Users must see when a steel chip drum is full, through an opening 68 mm wide and 120 mm high in its wall. The pane goes inside, against a wall of 309.2 mm inside radius, and a liner bag hangs at 302 mm; ten blind rivets of 3.2 mm hold it, at 8° to either side of the middle and 24 and 72 mm above and below it, plus two on the centre line at 72 mm above and below. The drum is under 1.7 kPa of suction and gets knocked about in workshops. Plan for 2,000 panes a year.

Suction pulls the pane inward with 0.0017 × 68 × 120 = 14 N, or 1.4 N a rivet, so knocks decide the material. Polycarbonate takes them where acrylic would crack at the rivets.

The sheet is 1.5 mm thick. That leaves 5.7 mm to the liner, and it curves easily: bending it to the drum's radius strains its surface by 0.75/309 = 0.24%.

The pane spans 20° of the wall, about 108 mm, and is 164 mm high. It overlaps the opening by 20 mm at the sides and 22 mm above and below, which leaves room for a bed of sealant. Every rivet's middle lies at least 10 mm from the pane's edge. The holes are 3.4 mm. The blank is cut flat with its holes, then curved.

The model, in CadQuery:

```python
"""Window."""

import math

import cadquery as cq

DRUM_R = 310
DRUM_T = 0.8
PANE_T, PANE_H, PANE_ARC, RIVET_ARC, RIVET_PITCH = 1.5, 164, 20, 8, 48
RIVET_HOLE = 3.4  # for blind rivets 3.2; the same size as in the drum's wall, which is powder-coated
WINDOW_RIVETS = [(a * RIVET_ARC, k * RIVET_PITCH) for a in (-1, 0, 1) for k in (-1.5, -0.5, 0.5, 1.5) if a or abs(k) > 1]


def on_wall(r, turn, z):
    """A place on an upright cylinder: z outward, y up, x anticlockwise along the wall."""
    c, s = math.cos(math.radians(turn)), math.sin(math.radians(turn))
    return cq.Workplane(cq.Plane(origin=(r * c, r * s, z), xDir=(-s, c, 0), normal=(c, s, 0)))


r = DRUM_R - DRUM_T
pane = (
    cq.Workplane("XZ")
    .center(r - PANE_T / 2, 0)
    .rect(PANE_T, PANE_H)
    .revolve(PANE_ARC, (-(r - PANE_T / 2), 0, 0), (-(r - PANE_T / 2), 1, 0))
    .rotate((0, 0, 0), (0, 0, 1), -PANE_ARC / 2)
)
for turn, z in WINDOW_RIVETS:
    pane = pane.cut(on_wall(r, turn, z).circle(RIVET_HOLE / 2).extrude(-5))

result = pane
```
